- Job: hard outer skin for the first segment of a robot finger.
- Datum: middle of the base hinge; y toward the finger's back, z toward the next hinge, which is at z = 40.
- Inside are a steel fork and an aluminium channel, 12.4 mm wide, from y = -4.7 to 9.4. The skin slides on along z.
- M1.6 threads in the fork's sides at y = -1.4, z = 21 can hold it.
- A soft grip pad, bonded on later, covers the front and wraps round the sides to about y = 1, from z = 8.1 to 31.8.
- The next segment's back reaches down to z = 37.2. Bent square, its front edge comes down to z = 33.5.
- The base joint bends from -7 to 98°.
- Neighbouring fingers stand as little as 17.4 mm apart.
- Knocks and gripping loads, indoors. 800 a year, in a painted finish.

At 800 a year of one shape a mould earns its cost, and glass-filled PA6 is stiff enough in a thin wall. The shell is a closed tube, so it can't wrap the fork; it slides over it, and the core draws out at the lower end. The cavity therefore widens downward, from 12.5 to 13.1 mm.

Outside it is 16 mm wide, which keeps it off the neighbouring finger. The side walls are 1.5 to 1.8 mm, and 0.35 mm less under the pad. A tapered cavity would be loose on a straight fork, so two inner ribs run along the sides and bear on it near the screws.

The ends are stepped. The front stops at z = 33.2, just under the next segment's edge when that is bent square; the back goes on to 36.2 and leaves 1 mm. At the lower end the front starts at 6.8 and the back at 2.4.

The countersunk screws lie in the pad's 0.35 mm recess, so the pad hides them.

The part in CadQuery (millimetres):

```python
"""First shell."""

import math
import cadquery as cq

FORK_BACK = 9.4
SINK_D = 3.3
SEGMENT = 40
SHELL_HALF, SHELL_FRONT, SHELL_BACK, SHELL_BULGE, SHELL_TOP, SHELL_BEVEL = 8, -6.45, 12.4, 13.2, 33.2, 0.5
FIRST_ENDS = (6.8, 2.4, 36.2)
FIRST_RAMP = [(13.5, 6.6), (12.2, 10.8, 8), (9.4, 16.5, 12), (5, 21)]
ROOM_FRONT, ROOM_BACK = -4.95, 11.3
SHELL_SCREW_X = 7.4
SHELL_SCREW_Y = -1.4
SHORT_SCREW_Z = -19
PAD_SUNK = 0.35
PAD_EDGE = [(-9, 8.1), (1.3, 8.1, 6), (0.9, 20, 40), (-1, 31.8, 3.2), (-9, 31.8)]


def outline(sketch, corners):
    """A closed wire through corners (u, v), or (u, v, radius) where they are rounded."""
    points = [cq.Vector(*c[:2]) for c in corners]
    for k, (corner, p) in enumerate(zip(corners, points)):
        a, b = (points[k - 1] - p).normalized(), (points[(k + 1) % len(points)] - p).normalized()
        r, half = corner[2] if len(corner) > 2 else 0, math.acos(max(-1, a.dot(b))) / 2
        start = p + a * (r / math.tan(half)) if r else p
        sketch = sketch.lineTo(start.x, start.y) if k else sketch.moveTo(start.x, start.y)
        if r:
            middle, end = p + (a + b).normalized() * (r / math.sin(half) - r), p + b * (r / math.tan(half))
            sketch = sketch.threePointArc((middle.x, middle.y), (end.x, end.y))
    return sketch.close()


def rect(u0, u1, v0, v1, r=0, r_top=None):
    r_top = r if r_top is None else r_top
    return [(u0, v0, r), (u1, v0, r), (u1, v1, r_top), (u0, v1, r_top)]


def crowned(half, front, back, r_front, r_back, draft):
    """A rounded section whose front and back fall away from the middle by the draft."""
    fall = half * math.tan(math.radians(draft))
    return [(-half, front + fall, r_front), (0, front), (half, front + fall, r_front), (half, back - fall, r_back), (0, back), (-half, back - fall, r_back)]


def slab(axis, start, end, corners):
    """Sketches an outline across an axis (x: y, z; z: x, y) and extrudes it from start to end."""
    plane = {"x": "YZ", "z": "XY"}[axis]
    return outline(cq.Workplane(plane).workplane(offset=start), corners).extrude(end - start)


def taper(levels):
    """Lofts straight between outlines at their heights."""
    wires = [outline(cq.Workplane("XY", origin=(0, 0, z)), corners).val() for z, corners in levels]
    return cq.Workplane(obj=cq.Solid.makeLoft(wires, True))


def stepped(front, back, way, start=1.5, end=7.5):
    """All that lies beyond a shell's end, which steps from one height in front to another behind."""
    return [(-25, front), (start, front, 3), (end, back, 3.5), (28, back), (28, back + 30 * way), (-25, back + 30 * way)]


def finger_section(grow=0.0, back=SHELL_BULGE, r_back=4.5):
    return crowned(SHELL_HALF + grow, SHELL_FRONT - grow, back + grow, 4.5 + grow, r_back + grow, 1.5)


def shell_room():
    """The core of a finger shell, drawn out at its lower end."""
    room = taper([(-4, rect(-6.6, 6.6, -5.17, ROOM_BACK, 3.2, 3.1)), (20, rect(-6.38, 6.38, ROOM_FRONT, 10.95, 3, 3.1)), (39, rect(-6.21, 6.21, -4.76, 10.7, 2.85, 3.1))])
    for s in (-1, 1):  # ribs that bear on the fork
        room = room.cut(taper([(14, rect(s * 6.85 - 0.6, s * 6.85 + 0.6, -2, 0.6)), (39, rect(s * 6.8 - 0.6, s * 6.8 + 0.6, -2.3, 0.9))]))
    return room.cut(taper([(20, rect(-0.5, 0.5, FORK_BACK + 0.25, 12)), (34, rect(-0.65, 0.65, FORK_BACK + 0.1, 12)), (39, rect(-0.7, 0.7, FORK_BACK + 0.05, 12))]))


def shell_screw_bore(z, outside, hole=1.7, depth=1.6):
    """The countersunk hole of an M1.6 screw on the +x side, with a counterbore from the outside."""
    profile = [
        (outside, 0),
        (outside, (SINK_D + 0.1) / 2),
        (SHELL_SCREW_X, (SINK_D + 0.1) / 2),
        (SHELL_SCREW_X, SINK_D / 2),
        (SHELL_SCREW_X - (SINK_D - hole) / 2, hole / 2),
        (SHELL_SCREW_X - depth, hole / 2),
        (SHELL_SCREW_X - depth, 0),
    ]
    return cq.Workplane("XY", origin=(0, SHELL_SCREW_Y, z)).polyline(profile).close().revolve(360, (0, 0), (1, 0))


def finger_shell(front_end, back_end, back_top, ramp):
    # the slimmer, rounder upper part of the back
    crown = slab("x", -9, 9, ramp + [(ramp[-1][0], 42.5), (ramp[0][0], 42.5)])
    crown = crown.cut(slab("z", 0, 43, crowned(SHELL_HALF - 0.1, -12, SHELL_BACK, 2, 5.6, 1.5)))

    recess = slab("x", -9, 9, PAD_EDGE).cut(slab("z", 0, 40, finger_section(-PAD_SUNK)))

    shell = slab("z", -3.5, 38, finger_section()[1:5])  # the half at +x
    for front, back, way in ((front_end, back_end, -1), (SHELL_TOP, back_top, 1)):  # the ends have draft from the middle
        end = outline(cq.Workplane("YZ"), stepped(front, back, way)).val()
        shell = shell.cut(cq.Workplane(obj=cq.Solid.extrudeLinear(end, [], cq.Vector(1, 0, -0.018 * way) * 9)))
    shell = (
        shell.edges()
        .filter(lambda e: e.Center().x > 0.1 and e.BoundingBox().ylen > 0.01)
        .chamfer(SHELL_BEVEL)
        .mirror("YZ", union=True)
    )
    shell = shell.cut(crown).cut(recess).cut(shell_room())
    for s in (-1, 1):  # a long facet on each side of the back, which widens toward the next joint
        shell = shell.cut(taper([(z, [(s * (9 + out), 6.3), (s * 14, 14), (s * (3.6 + out), 14)]) for z, out in ((-4, 1), (38, 0))]))
    bore = shell_screw_bore(SEGMENT + SHORT_SCREW_Z, SHELL_HALF)
    return shell.cut(bore).cut(bore.mirror("YZ"))


result = finger_shell(*FIRST_ENDS, FIRST_RAMP)
```
